If a 200 mm silicon wafer slips off the chuck of a prealigner, it must stay on the deck below. Fences guard two sides. At each of the other two ends, a pair of these pins has to stop it.

- Deck: 8 mm thick, with a 4.5 mm clearance hole for each pin, reached from below. From the deck's middle the holes lie at x ±121, y ±102.5, so a pair stands 205 mm apart.
- The deck's rounded rim runs 5.9 mm outside each hole's axis, and the pin must seat fully.
- Wafers weigh 53 g and are carried in 47 mm above the deck, over one pair of pins.
- A wafer may strike a pin with its edge. Metal dust isn't allowed in this cleanroom.
- 240 a year, with no budget for moulds.

The gap between two pins must be less than the wafer's width. With holes 205 mm apart, any pin thicker than 5 mm does that. At 10 mm the gap is 195, and the pin still seats inside the deck's rim.

It stands 20 mm high, which leaves 27 mm below a wafer that is carried in. The tip has a 2.5 mm chamfer.

PEEK is softer than silicon and gives off no metal when a wafer's edge strikes it. The blow is small: a fall from the chuck's height gives 0.053 x 9.81 x 0.047 = 0.024 J. The pin is turned from bar, because a mould isn't affordable.

An M4 x 16 screw comes up through the deck, so the wafer's side shows no screw head. With 8 mm in the deck, 8 mm are left for the pin, twice the thread's diameter. The thread is 9.5 mm deep, so the screw clamps before it reaches the end.

CAD program (build123d, mm):

```python
"""Catch pin."""

from build123d import *

DRILL_POINT = 0.3  # length of a 118 degree point, in diameters
PITCH = {2: 0.4, 2.5: 0.45, 3: 0.5, 4: 0.7, 5: 0.8, 6: 1}
SCREWS = {
    "Base screw": ("ISO4762", 6, 16),
    "Deck screw": ("ISO4762", 5, 12),
    "Fence screw": ("ISO4762", 2, 10),
    "Post screw": ("ISO7380", 4, 16),
    "Cover screw": ("ISO7380", 3, 8),
    "Housing screw": ("ISO4762", 4, 10),
    "Bearing cap screw": ("ISO4762", 2.5, 8),
    "Motor screw": ("ISO4762", 3, 30),
    "Encoder screw": ("ISO4762", 2.5, 6),
    "Chuck screw": ("ISO4762", 3, 10),
    "Frame screw": ("ISO4762", 4, 16),
    "Optics board screw": ("ISO4762", 2, 5),
    "Sensor cover screw": ("ISO7380", 2.5, 6),
    "Presence screw": ("ISO4762", 3, 16),
    "Nest sensor screw": ("ISO4762", 2, 8),
    "Pad screw": ("ISO4762", 3, 12),
    "Manifold screw": ("ISO4762", 3, 10),
    "Valve screw": ("ISO4762", 2.5, 16),
    "Switch screw": ("ISO4762", 2.5, 20),
    "Controller screw": ("ISO4762", 3, 6),
    "Clip screw": ("ISO4762", 3, 6),
    "Tie post screw": ("ISO4762", 3, 10),
    "Earthing screw": ("ISO4762", 3, 5),
}
THREAD_DEPTH = {  # of blind holes
    "Base screw": 14, "Deck screw": 11, "Fence screw": 5, "Post screw": 9.5, "Bearing cap screw": 6, "Motor screw": 7, "Chuck screw": 6.5,
    "Optics board screw": 4, "Sensor cover screw": 5.5, "Presence screw": 6.5, "Manifold screw": 6.5, "Valve screw": 5, "Earthing screw": 5.5,
    "Nest sensor screw": 5.5, "Switch screw": 5, "Clip screw": 5.5, "Tie post screw": 6.5,
}
PIN_D, PIN_H, PIN_TIP = 10, 20, 2.5
UP = (Align.CENTER, Align.CENTER, Align.MIN)
DOWN = (Align.CENTER, Align.CENTER, Align.MAX)
CUT = Mode.SUBTRACT


def facing(point, way):
    """A place on a face whose outward normal is way."""
    return Plane(point, x_dir=(0, 1, 0) if way[0] else (1, 0, 0), z_dir=way).location


def underneath(points, z):
    return [facing((x, y, z), (0, 0, -1)) for x, y in points]


def flat_hole(d, depth):
    Cylinder(d / 2, depth, align=DOWN, mode=CUT)


def blind_hole(d, depth):
    flat_hole(d, depth)
    with Locations((0, 0, -depth)):
        Cone(0, d / 2, DRILL_POINT * d, align=DOWN, mode=CUT)


def tapped_hole(m, depth):
    flat_hole(m, depth)
    blind_hole(m - PITCH[m], depth + 3 * PITCH[m])


def screw_hole(name):
    tapped_hole(SCREWS[name][1], THREAD_DEPTH[name])


with BuildPart() as pin:
    Cylinder(PIN_D / 2, PIN_H, align=UP)
    chamfer(pin.edges().sort_by(Axis.Z)[-1], PIN_TIP)
    with Locations(underneath([(0, 0)], 0)):
        screw_hole("Post screw")

result = pin.part
```
